Design the bracket that joins a quadcopter's motor mount to two fixing points of its propeller guard. The datum is the motor's axis at the top of its pad, with u running outward. The pad is 2 mm thick, with three lobes of 1.75 mm radius round M1.4 screw holes on a 6.6 mm circle, one hole on u; countersunk screws from above clamp bracket, pad and motor together, and a 3 mm opening must stay over the shaft. The guard's two seats face up at u = 27.5 mm, 9.6 mm to either side and 9.6 mm below the datum, and take M2 screws from below. A propeller of 25.4 mm radius turns on the same axis, with its blades 9.1 mm or more below the datum. A 10 N knock acts up or down at u = 34 mm. Yearly need: 8,000.

One stem runs out from the pad and forks at u = 17.9 mm into two legs at 45°. The knock bends the stem most just past the pad: 10 N × 27 mm on a section 2.7 mm wide and about 2.4 mm deep is near 100 MPa. Aluminium 7075-T6 carries that several times over and bends only about 0.3 mm. A moulded nylon stem of this size would drop nearly 8 mm, into the blades, which pass about 2 mm under the legs.

The root is a 1.5 mm plate over the pad, with countersinks for the three screws. A skirt reaches down round the outer lobe with 0.2 mm play and stiffens the root beside the outer screw. It does not locate the strut: the seated screws have only 0.1 mm play in the pad's 1.6 mm holes, and stop a slip or turn first. Each leg ends in a boss 4.4 mm across, threaded M2 right through. The boss keeps its full width for 4 mm above the guard's seat, to a flat top just over the leg's sloping one all round the thread, and leaves 1.2 mm of metal round it. If it stopped 1 mm below the leg's top, where the leg is only 2.7 mm wide, the thread would leave 0.35 mm on either side, and 0.1 mm at the chamfer, which the tap may tear.

The shape has no undercuts from above or below, so it is milled from both sides. The upper edges have a 0.25 mm chamfer, except at the bosses.

The part in CadQuery (millimetres):

```python
"""Y strut. The origin is on the motor's axis, 15 mm below the top of the pad; x is u, and z points up."""

import math
import cadquery as cq

PLATE_Z, PLATE_T = 13, 2
PLATE_TOP = PLATE_Z + PLATE_T
M2 = 2
M14_CLEAR = 1.6
M14_HEAD = 2.5
SINK_PLAY = 0.1  # a countersink is this much wider than its head
MOTOR_PCD, RELIEF_D, LOBE_R = 6.6, 3, 1.75  # standard 3 x M1.4 motor face
STRUT_TOP = PLATE_TOP + 1.5
STRUT_W, STRUT_T = 2.7, 2.6
ROOT_HALF, ROOT_END, SKIRT_START, SKIRT_PLAY = 2.7, 6, 1.8, 0.2
TIP_U, TIP_V, TIP_D, TIP_Z = 27.5, 9.6, 4.4, 9.1
KNEE_U, KNEE_Z = TIP_U - TIP_V, 11.1
BOSS_TOP_Z, TIP_UNDER_Z, STRUT_EDGE = 9.4, 7.1, 0.25  # the boss tops the sloping leg all round its thread
GUARD_Z = 4
GUARD_FLOOR = 1.4
GUARD_SEAT_Z = GUARD_Z + GUARD_FLOOR


def polar(r, angle, about=(0, 0)):
    return about[0] + r * math.cos(math.radians(angle)), about[1] + r * math.sin(math.radians(angle))


def wrap(centre, r, start, end):
    """The corner that rounds to an arc about centre, from one bearing to the other."""
    return (*polar(r / math.cos(math.radians(end - start) / 2), (start + end) / 2, centre), r)


def tangent_at(centre, r, bearing, y):
    """Where the circle's tangent at that bearing reaches the height y."""
    px, py = polar(r, bearing, centre)
    return px + (py - y) * math.tan(math.radians(bearing)), y


def both_sides(corners):
    """Half an outline and its mirror image about the x axis."""
    return [*corners, *((x, -y, r) for x, y, r in reversed(corners) if abs(y) > 1e-6)]


def outline(corners, plane="XY"):
    """A closed wire through corners (x, y, radius)."""
    points, arcs = [cq.Vector(x, y, 0) for x, y, _ in corners], []
    for k, (_, _, r) in enumerate(corners):
        here = points[k]
        back, on = (points[k - 1] - here).normalized(), (points[(k + 1) % len(points)] - here).normalized()
        half = math.acos(max(-1, min(1, back.dot(on)))) / 2
        reach = r / math.tan(half)
        middle = here + (back + on).normalized() * (r / math.sin(half) - r) if r else here
        arcs.append((here + back * reach, middle, here + on * reach))

    at = arcs[-1][2]
    wire = cq.Workplane(plane).moveTo(at.x, at.y)
    for (start, middle, end), (_, _, r) in zip(arcs, corners):
        if (start - at).Length > 1e-5:
            wire = wire.lineTo(start.x, start.y)
        if r:
            wire = wire.threePointArc((middle.x, middle.y), (end.x, end.y))
        at = end
    return wire.close()


def strut_plan():
    """The strut seen from above, as a prism up to its top."""
    lobe, half = polar(MOTOR_PCD / 2, 120), STRUT_W / 2
    tip = (TIP_U, TIP_V)
    plan = outline(both_sides([
        (*tangent_at(lobe, LOBE_R, 205, 0), 2), wrap(lobe, LOBE_R, 205, 120), wrap(lobe, LOBE_R, 120, 30), (*tangent_at(lobe, LOBE_R, 30, ROOT_HALF), 1.7),
        (4.1, ROOT_HALF, 2.5), (ROOT_END + 0.1, half, 2), (KNEE_U - half * math.tan(math.pi / 8), half, 4), (*polar(half, 135, tip), 0), (*polar(half, -45, tip), 0),
        (KNEE_U + half * math.sqrt(2), 0, 1.7)])).extrude(STRUT_TOP)

    end_r = TIP_D / 2 - 0.2
    reach = math.sqrt(end_r**2 - half**2)
    end = (
        cq.Workplane("XY")
        .moveTo(0, -half)
        .lineTo(reach, -half)
        .threePointArc((end_r, 0), (reach, half))
        .lineTo(0, half)
        .close()
        .extrude(STRUT_TOP)
    )
    for side in (1, -1):
        plan = plan.union(end.rotate((0, 0, 0), (0, 0, 1), side * 45).translate((TIP_U, side * TIP_V, 0)))
    return plan


def strut_side():
    """Top and underside of the strut, as corners (u, z, radius)."""
    end, fall = TIP_U + 3, (KNEE_Z - TIP_Z) / (TIP_U - KNEE_U)
    top = [(-5, STRUT_TOP, 0), (ROOT_END, STRUT_TOP, 3), (KNEE_U, KNEE_Z, 10), (end, TIP_Z - 3 * fall, 0)]
    under = [(-5, PLATE_Z, 0), (ROOT_END + 1.8, PLATE_Z, 3), (KNEE_U, KNEE_Z - STRUT_T, 10), (TIP_U - 3.4, TIP_UNDER_Z, 3), (end, TIP_UNDER_Z, 0)]
    return top, under


def pad_room():
    """What the plate's pad takes out of the strut's underside; the skirt stays round the outer lobe."""
    r = LOBE_R + SKIRT_PLAY
    corners = both_sides([(-6, 6, 0), (SKIRT_START, 6, 0), (SKIRT_START, r, 0), (MOTOR_PCD / 2 + r, r, r)])
    return outline(corners).extrude(PLATE_T).translate((0, 0, PLATE_Z))


top, under = strut_side()
tips = [(TIP_U, TIP_V), (TIP_U, -TIP_V)]

strut = strut_plan().intersect(outline(top + under[::-1], "XZ").extrude(2 * TIP_V, both=True))
back = [edge for face in strut.faces().vals() if face.normalAt().z > 0.5 for edge in face.Edges()]
rim = [edge for edge in back if sum(edge.isSame(other) for other in back) == 1]
strut = strut.newObject(rim).chamfer(STRUT_EDGE)

bosses = (
    cq.Workplane("XY", origin=(0, 0, GUARD_SEAT_Z))
    .pushPoints(tips)
    .circle(TIP_D / 2)
    .extrude(BOSS_TOP_Z - GUARD_SEAT_Z)
)
strut = strut.union(bosses).cut(pad_room())

result = (
    strut.copyWorkplane(cq.Workplane("XY", origin=(0, 0, STRUT_TOP)))
    .pushPoints([(0, 0)])
    .hole(RELIEF_D)
    .polarArray(MOTOR_PCD / 2, 0, 360, 3)
    .cskHole(M14_CLEAR, M14_HEAD + SINK_PLAY, 90)
    .pushPoints(tips)
    .hole(M2)
)
```
